Insulates a socket contact, and seals and latches a solar cable connector at 1,000 V DC. 150,000 a year. Distances run from the shoulder where the mate's mouth stops, in mm.

- **Mate, ahead:** mouth 9.7 across, 5 deep; bore 8.1, 23 deep; 4 mm pin. Two opposite slots, 5.8 to 8.0 from the axis, 5.9 wide; catches 7 deep, bearing 8.0 to 8.4 from the axis. A key presses the latch free.
- **Seal:** O-ring 7 x 1.5, squeezed 15 to 25%.
- **Contact:** 5.3 across, tip 19.3 ahead; it enters from behind. Its collar, 8.85 x 2, has its front face 5.3 behind.
- **Body:** polycarbonate, moulded on afterwards; its 15.7 barrel ends 12.3 behind. A live bar lies 27.75 behind.
- **Next port:** 20.5 away; the mates are 18.8 across.
- **Loads:** 89 N pull; under 50 N to insert.
- **Surroundings:** outdoors, -40 to +85 °C; no finger may touch the contact.

The latch must flex and the tail must fuse with a polycarbonate body, so this is PC V0, injection moulded. The halves form the outside; one slide cores the contact's room and another the pin's entry.

Two arms, 5.5 wide and about 1.2 thick, carry barbs at 8.6 from the axis. They bend 0.6 to pass the slots: 1.5 x 1.2 x 0.6 / 7.3² = 2.0% strain. At 89 N the arms' roots see up to about 57 MPa, close to yield, so the pull needs a hot test. Undercut backs draw the barbs onto the catches.

The ring's groove is 7.45 across, which gives 23% squeeze in the mouth. A 9.4 collar centres the housing. The 7.3 nose keeps a 1 mm wall round the contact, and its 4.3 entry keeps fingers out.

Behind, a 12 mm tail, 13.5 long, has three fins against pull and two keys against twist. Pockets thin the 11 mm block to a 2 mm web.

The part in build123d (millimetres):

```python
"""Plug housing. X runs from the back of the flange toward the mate; the shoulder, from which the brief measures, is at 12.3."""

from math import radians, tan
from build123d import *

DRAFT = 1
CORE_DRAFT = 0.5
HOUSING_D = 18.8  # as wide as the mate
FLATS = 11
SLEEVE_D = 12  # front end of the hub
HUB_D = 13
FLANGE_END, CONE_END, HUB_END, SLEEVE_START = 1.4, 6.6, 9.8, 10.8
POCKET_IN, POCKET_OUT = 4.4, 7.2
WEB = 2
EDGE = 0.3
FLANGE_DRAFT = 2  # on its back
SPIGOT_D, SPIGOT_L = 12, 13.5
FINS, FIN_H = (2, 4, 6), 0.4  # rings that take the pull; their sharp crests melt into the body and seal it
KEY_AT, KEY_L, KEY_W = 10, 5, 2  # two keys against twist, as high as the fins
CORE_D, CORE_END = 9, 7  # ends in the seat for a contact's stop collar
FUNNEL_D, FUNNEL_L = 10.2, 3  # leads the collar and the melt into the core
GUIDE_D = 5.35  # round the contact's shank
BLOCK_L = 12.3
PLUG_POCKETS = [(3, 10.5)]
NOSE_D, NOSE_L = 7.3, 22.5
COLLAR_D, COLLAR_L, COLLAR_LEAD = 9.4, 4.8, 0.7
RING_AT = 2.7
RING_GROOVE_D, RING_GROOVE_W = 7.45, 2.1  # the mate's mouth squeezes the ring by 23%
ENTRY_D = 4.3
ENTRY_L = 2.7
ARM_L, BARB_AT, BARB_LAND, BARB_HOOK, BARB_TOP = 10.4, 7.3, 0.9, 0.2, 8.6
ARM_ROOT, ARM_NECK, ARM_TIP = (6.25, 7.45), (6.75, 7.9), (7.15, 7.35)  # inner and outer side
ARM_W, ARM_TIP_W, ARM_LEAD, THROAT_R = 5.5, 4.3, 30, 0.25
STOP_L = 2


def lean(length, angle=CORE_DRAFT):
    """How far a face at this angle moves aside over a length."""
    return length * tan(radians(angle))


def turned(*points):
    """A solid of revolution about X through (x, diameter) points, closed along the axis."""
    ends = [(x, 0) for x, d in (points[-1], points[0]) if d]
    with BuildPart() as solid:
        with BuildSketch():
            Polygon(*[(x, d / 2) for x, d in points], *ends, align=None)
        revolve(axis=Axis.X)
    return solid.part


def drafted(x0, x1, width, height, angle=DRAFT):
    """A block that narrows both ways from the parting plane."""
    with BuildPart() as block:
        with BuildSketch(), Locations(((x0 + x1) / 2, 0)):
            Rectangle(x1 - x0, width)
        extrude(amount=height / 2, both=True, taper=angle)
    return block.part


def both_faces(height):
    """The top and bottom planes of a feature, each facing the parting plane."""
    return [Plane((0, 0, way * height / 2), (1, 0, 0), (0, 0, -way)) for way in (1, -1)]


def tail():
    """A housing's flange, and the finned and keyed spigot that the body is moulded over."""
    fins = [(side * FIN_H - x, SPIGOT_D + 2 * FIN_H * (side == 0)) for x in FINS[::-1] for side in (-1, 0, 1)]
    with BuildPart() as part:
        add(turned((-SPIGOT_L, SPIGOT_D - 2 * EDGE), (EDGE - SPIGOT_L, SPIGOT_D), *fins, (-EDGE, SPIGOT_D), (0, SPIGOT_D + 2 * EDGE),
                   (lean((HOUSING_D - SPIGOT_D) / 2, FLANGE_DRAFT), HOUSING_D), (FLANGE_END, HOUSING_D)))
        with Locations((-KEY_AT, 0, 0)):
            Box(KEY_L, SPIGOT_D + 2 * FIN_H, KEY_W)
    return part.part


def housing(length, pockets):
    """The pocketed block, cone and tail."""
    with BuildPart() as part:
        with BuildSketch(Plane.YZ.offset(FLANGE_END)):
            Circle(HOUSING_D / 2)
            Rectangle(2 * HOUSING_D, FLATS, mode=Mode.INTERSECT)
        extrude(amount=length - FLANGE_END)
        fillet(part.edges().group_by(Axis.X)[-1].filter_by(GeomType.CIRCLE), EDGE)
        for face in both_faces(FLATS):
            with BuildSketch(face):
                for x0, x1 in pockets:
                    with Locations(((x0 + x1) / 2, 0)), GridLocations(0, POCKET_IN + POCKET_OUT, 1, 2):
                        RectangleRounded(x1 - x0, POCKET_OUT - POCKET_IN, EDGE)
            extrude(amount=(FLATS - WEB) / 2, taper=DRAFT, mode=Mode.SUBTRACT)
        add(turned((FLANGE_END, HOUSING_D), (CONE_END, HUB_D), (HUB_END, HUB_D), (SLEEVE_START, SLEEVE_D), (length, SLEEVE_D)))
        add(tail())
    return part.part


def well():
    """The room in a housing behind the contact's stop collar, which the body fills."""
    throat, end = FUNNEL_L - SPIGOT_L, CORE_END - STOP_L
    return turned((-SPIGOT_L, FUNNEL_D), (throat, CORE_D + 2 * lean(end - throat)), (end, CORE_D))


def rear_core(end, seat):
    """The room through which a contact enters its housing: well, the stop collar's seat, drafted guide and its plain end."""
    guide = GUIDE_D + 2 * lean(end - seat - CORE_END)
    return well() + turned((CORE_END - STOP_L, CORE_D), (CORE_END, CORE_D), (CORE_END, guide + 2 * EDGE), (CORE_END + EDGE, guide),
                           (end - seat, GUIDE_D), (end, GUIDE_D))


def plug_cores():
    """The rooms for the socket, plain along the nose to keep its wall, and for the mate's pin."""
    tip = BLOCK_L + NOSE_L
    lip = tip - ENTRY_L
    return rear_core(lip, lip - BLOCK_L - COLLAR_L), turned((lip, ENTRY_D), (tip - EDGE, ENTRY_D), (tip, ENTRY_D + 2 * EDGE))


tip, collar, throat = BLOCK_L + NOSE_L, BLOCK_L + COLLAR_L, BARB_AT + BARB_HOOK
near, far = (BLOCK_L + RING_AT + way * RING_GROOVE_W / 2 for way in (-1, 1))
reach = BLOCK_L + ARM_L
wide = ARM_TIP_W / 2 + lean(reach, ARM_LEAD)
with BuildPart() as plug:
    # Latch arms: a ramp leads in; the undercut back draws the barb onto the catch under pull
    with BuildSketch(Plane((BLOCK_L, 0, 0))) as arm:
        Polygon((-EDGE, ARM_ROOT[0]), (throat, ARM_NECK[0]), (ARM_L, ARM_TIP[0]), (ARM_L, ARM_TIP[1]),
                (BARB_AT + BARB_LAND, BARB_TOP), (BARB_AT, BARB_TOP), (throat, ARM_NECK[1]), (-EDGE, ARM_ROOT[1]), align=None)
        fillet(arm.vertices().sort_by_distance((throat, ARM_NECK[1], 0))[0], THROAT_R)
        mirror(about=Plane.XZ)
    extrude(amount=ARM_W / 2, both=True, taper=CORE_DRAFT)
    # Their tips narrow both ways, to find the mate's slots
    with BuildSketch(Plane.XZ):
        Polygon((0, -wide), (reach, -ARM_TIP_W / 2), (reach, ARM_TIP_W / 2), (0, wide), align=None)
    extrude(amount=HOUSING_D / 2, both=True, mode=Mode.INTERSECT)
    # Block, seal collar with its groove, and nose
    add(housing(BLOCK_L, PLUG_POCKETS) & drafted(-tip, BLOCK_L, 2 * HOUSING_D, 2 * HOUSING_D, CORE_DRAFT))
    add(turned((SLEEVE_START, COLLAR_D), (near, COLLAR_D), (near, RING_GROOVE_D), (far, RING_GROOVE_D), (far, COLLAR_D),
               (collar - COLLAR_LEAD, COLLAR_D), (collar, COLLAR_D - 2 * COLLAR_LEAD), (collar, NOSE_D), (tip, NOSE_D)))
    fillet(plug.edges().sort_by(Axis.X)[-1], EDGE)
    shoulder = plug.edges().filter_by(GeomType.LINE).filter_by_position(Axis.X, BLOCK_L - EDGE, BLOCK_L + EDGE)
    fillet(shoulder.filter_by_position(Axis.Z, -ARM_W / 3, ARM_W / 3), EDGE)
    add(plug_cores(), mode=Mode.SUBTRACT)

result = plug.part
```
